- Swivel pin for the front caster of a small floor robot. It is fixed in the caster's fork and turns in the chassis.
- Datum: the underside of the fork's crown, measured upward along the swivel axis.
- Fork: bore of 3.94 mm, from 0 to 5.8 mm.
- Chassis boss: bore of 4.2 mm, from 5.8 to 15.5 mm. The fork's crown bears on the boss and takes the robot's weight.
- A DIN 6799 clip, size 3.2 and 0.6 mm thick, must hold the caster above the boss, with slight end play.
- The roller's crown passes 2.5 mm below the datum.
- Worst load: 25 N sideways at the floor, 28.3 mm below the boss's lower face.
- Damp floors and grit.
- Needed: 150,000 a year.

At 150,000 a year a headed pin wastes almost no steel, so I choose C10C wire, cold headed and zinc plated against damp.

The shank is 4 mm, a press fit of 0.06 mm in the fork and 0.2 mm loose in the chassis. Bending is worst where the shank enters the boss: 25 N × 28.3 mm = 708 N mm, over a section modulus of 6.3 mm³, is 113 MPa, which the cold-worked steel carries easily.

The head is 7 mm across and 1.5 mm high, which leaves 1 mm above the roller. It stops the stem from pulling up through the fork. The clip's groove is rolled in, 3.2 mm in diameter and 0.65 mm wide. It starts at 15.7 mm, so the clip stands 0.2 mm clear of the boss and the caster swivels freely. The shank ends at 18.5 mm with a 0.4 mm chamfer, which leads it into the bores.

The model, in build123d:

```python
"""Caster stem."""

from build123d import *

ADD = Mode.ADD
SOCKET_BOSS_Z = 38
FORK_Z, STEM_D, STEM_HEAD_D, STEM_HEAD_H, STEM_L, STEM_GROOVE_D = 22.5, 4, 7, 1.5, 18.5, 3.2


def outline(points, r=0, corner=None):
    """A polygon, with all its corners rounded to r, or only the one named."""
    area = sum(a[0] * b[1] - a[1] * b[0] for a, b in zip(points, points[1:] + points[:1]))
    with BuildSketch() as s:
        Polygon(*(points if area > 0 else points[::-1]), align=None)
        if r:
            fillet(s.vertices().sort_by_distance((*corner, 0))[0] if corner else s.vertices(), r)
    return s.sketch


def turned(profile, mode=ADD):
    """A revolve about z of a sketch, or of corners (r, z)."""
    return revolve(Plane.XZ * (outline(profile) if isinstance(profile, list) else profile), Axis.Z, mode=mode)


STEM_GROOVE_Z, STEM_GROOVE_W = SOCKET_BOSS_Z + 0.2 - FORK_Z, 0.65  # for a DIN 6799 clip 3.2

r, groove = STEM_D / 2, STEM_GROOVE_D / 2
with BuildPart() as p:
    turned([(0, -STEM_HEAD_H), (STEM_HEAD_D / 2, -STEM_HEAD_H), (STEM_HEAD_D / 2, 0), (r, 0), (r, STEM_GROOVE_Z), (groove, STEM_GROOVE_Z),
            (groove, STEM_GROOVE_Z + STEM_GROOVE_W), (r, STEM_GROOVE_Z + STEM_GROOVE_W), (r, STEM_L - 0.4), (r - 0.4, STEM_L), (0, STEM_L)])

result = p.part
```
